- Cross-beam at the front of a welded swing arm that carries the rear axle of an orchard robot (170 kg loaded). It joins the arm's two long tubes to its two pivot eyes.
- Datum: the pivot axis, at the machine's centre line.
- Pivot eyes: 30 mm square blocks, welded on with their inner faces at 148.8 mm to each side.
- Long tubes: 30 mm square, centred 115 mm to each side, their ends 15 mm behind the axis, welded on.
- A 20 mm pivot shaft runs along the axis from eye to eye. It must pass freely, also after welding.
- Worst load: one rear wheel hits a bump, and the eyes react with 880 N, up at one end and down at the other.
- Wet grass, mud and spray.
- 20 a year.

The beam has to be hollow for the shaft and flat where the long tubes meet it. Square S235 tube does both and welds easily. It is sawn square to 297.6 mm, the distance between the eyes, and coated with the whole arm.

The 30 mm outside size brings its faces level with the eyes and the long tubes, so no joint needs a step or a packing piece. A 2 mm wall leaves 26 mm inside, about 3 mm round the shaft, which is room for weld pull.

Bending is greatest where a long tube joins. The eye's centre lies 46 mm further out, so 880 N x 46 mm = 40 N m. On a section modulus of about 1,870 mm³ that is 22 MPa, a small fraction of S235's yield. The tube needs no holes: everything attached to it is welded on.

CAD program (build123d, mm):

```python
"""Pivot tube."""

import math
from collections import namedtuple
from build123d import *

ON_FLOOR = (Align.CENTER, Align.CENTER, Align.MIN)
PITCH = {3: 0.5, 4: 0.7, 5: 0.8, 6: 1, 8: 1.25, 10: 1.5, 12: 1.75}


def sin(degrees):
    return math.sin(math.radians(degrees))


def cos(degrees):
    return math.cos(math.radians(degrees))


def tan(degrees):
    return math.tan(math.radians(degrees))


def core_of(m):
    """The tap drill of a coarse thread."""
    return round(m - PITCH[m] + 0.01, 1)


def drill_of(bore):
    return core_of(bore.d) if bore.thread else bore.d - (0.5 if bore.d > 13 else 0.2) * bool(bore.reamed)


def is_blind(bore):
    return 0 < (bore.thread or bore.reamed) < bore.depth


TUBE, TUBE_WALL, TUBE_CORNER = 25, 2, 3
RAIL_X = 195
FRAME_IN = RAIL_X - TUBE / 2
ARM_TUBE = 30
PIVOT_PLATE_T = 6
PIVOT_SHIM, END_PLAY = 1.5, 0.2  # shims of 0.5 to 2.5 are picked to fill the welded gap at each end of a pivot shaft
SWING_SHAFT_L = 2 * (FRAME_IN - PIVOT_PLATE_T - PIVOT_SHIM)
BUSH_FLANGE = 2
EYE_L = 24
PIVOT_TUBE_L = SWING_SHAFT_L - 2 * (END_PLAY + BUSH_FLANGE + EYE_L)


def drill(bores):
    """Cuts holes into the part that is being built."""
    for bore in bores:
        with Locations(Plane(bore.at, z_dir=bore.along)):
            Cylinder(bore.d / 2, bore.thread or bore.reamed or bore.depth, align=ON_FLOOR, mode=Mode.SUBTRACT)
            if is_blind(bore):
                core = drill_of(bore) / 2
                Cylinder(core, bore.depth, align=ON_FLOOR, mode=Mode.SUBTRACT)
                with Locations((0, 0, bore.depth)):
                    Cone(core, 0, core * tan(20), align=ON_FLOOR, mode=Mode.SUBTRACT)


Tube = namedtuple("Tube", "size length mitres bores wide", defaults=((0, 0), (), 0))
PIVOT_TUBE = Tube(ARM_TUBE, PIVOT_TUBE_L)
tube = PIVOT_TUBE

wide = tube.wide or tube.size
with BuildPart() as piece:
    with BuildSketch(Plane.YZ):
        RectangleRounded(wide, tube.size, TUBE_CORNER)
        RectangleRounded(wide - 2 * TUBE_WALL, tube.size - 2 * TUBE_WALL, TUBE_CORNER - TUBE_WALL, mode=Mode.SUBTRACT)
    extrude(amount=tube.length / 2 + tube.size, both=True)
    for end, mitre in zip((-1, 1), tube.mitres):
        split(bisect_by=Plane((end * tube.length / 2, 0, 0), z_dir=Vector(-cos(mitre), sin(mitre), 0) * end))
    drill(tube.bores)

result = piece.part
```
